On top of a robot's hollow aluminium mast, 135 x 45 mm outside with R 12 corners, this part carries the head. The mast offers four M6 screw channels, 116 x 26 mm apart about its centre. Two upright brackets, each 12 mm thick, stand on the part with their middles 37.5 mm left and right of that centre, and each has two M6 threads in its foot, 9 mm ahead and behind. When someone leans on the end of the handlebar, one bracket pushes down and the other pulls up, with up to 1,240 N, 137 mm behind the mast's centre. The head's cables, a bundle of about 45 x 20 mm, pass through the middle. A 2.5 mm plastic shell surrounds the part and continues the mast's outline. Make 100 a year.

Everything meets on one small plate, so the screws have to be sorted by direction. The brackets are screwed on from below, with countersunk heads that keep that face flat. They sit over the mast's hollow, so cap heads would clear it too and spare the countersinking. The plate then goes onto the mast with four M6 screws from above, outside the brackets.

A bracket's 1,240 N acts 20.5 mm from the nearest mast screws, at most 25 N m, which 8 mm of 6061-T6 bears at about 190 MPa. Acting 137 mm behind the centre, it also twists the plate by up to 170 N m, too much for it alone. How far the joined brackets relieve this is to be load-tested.

The outline is the mast's, drawn in by 2.8 mm, so the shell fits round it with 0.3 mm of play. A 54 x 26 mm window passes the cables between the brackets. Outline, window and holes are milled from above in one set-up; then the plate is turned over, faced and countersunk.

The part in build123d (millimetres):

```python
"""Mast cap."""

from build123d import *

CLEAR = {3: 3.4, 4: 4.5, 5: 5.5, 6: 6.6, 8: 9}
CSK = 2.24
PANEL_PLAY = 0.3
MAST_W = 135
MAST_D = 45
MAST_R = 12
PORTS = (116, 26)
SHELL_T = 2.5
MAST_CAP_T, MAST_CAP_WINDOW = 8, (54, 26)
CHEEK_X = 37.5
CHEEK_FOOT_Y = 9
DOWN = (Align.CENTER, Align.CENTER, Align.MAX)
SIDES = (-1, 1)  # the robot's right, then its left


def grid(across, along, x=0, y=0):
    """The four corners of a bolt pattern."""
    return [(x + i * across / 2, y + j * along / 2) for i in SIDES for j in SIDES]


def facing(point, normal, x=None):
    return Plane(point, x_dir=x, z_dir=normal).location


def sink(d, mouth):
    """A 90 degree countersink or lead-in on a hole."""
    Cone(d / 2, mouth / 2, (mouth - d) / 2, align=DOWN, mode=Mode.SUBTRACT)


CHEEK_FEET = grid(2 * CHEEK_X, 2 * CHEEK_FOOT_Y)


def mast_cap_outline():
    inset = SHELL_T + PANEL_PLAY
    with BuildSketch() as outline:
        RectangleRounded(MAST_W - 2 * inset, MAST_D - 2 * inset, MAST_R - inset)
        RectangleRounded(*MAST_CAP_WINDOW, 6, mode=Mode.SUBTRACT)
    return outline.sketch


with BuildPart() as cap:
    extrude(mast_cap_outline(), MAST_CAP_T)
    with Locations(*grid(*PORTS), *CHEEK_FEET):
        Hole(CLEAR[6] / 2)
    with Locations(*[facing((x, y, 0), (0, 0, -1)) for x, y in CHEEK_FEET]):
        sink(CLEAR[6], 6 * CSK)

result = cap.part
```
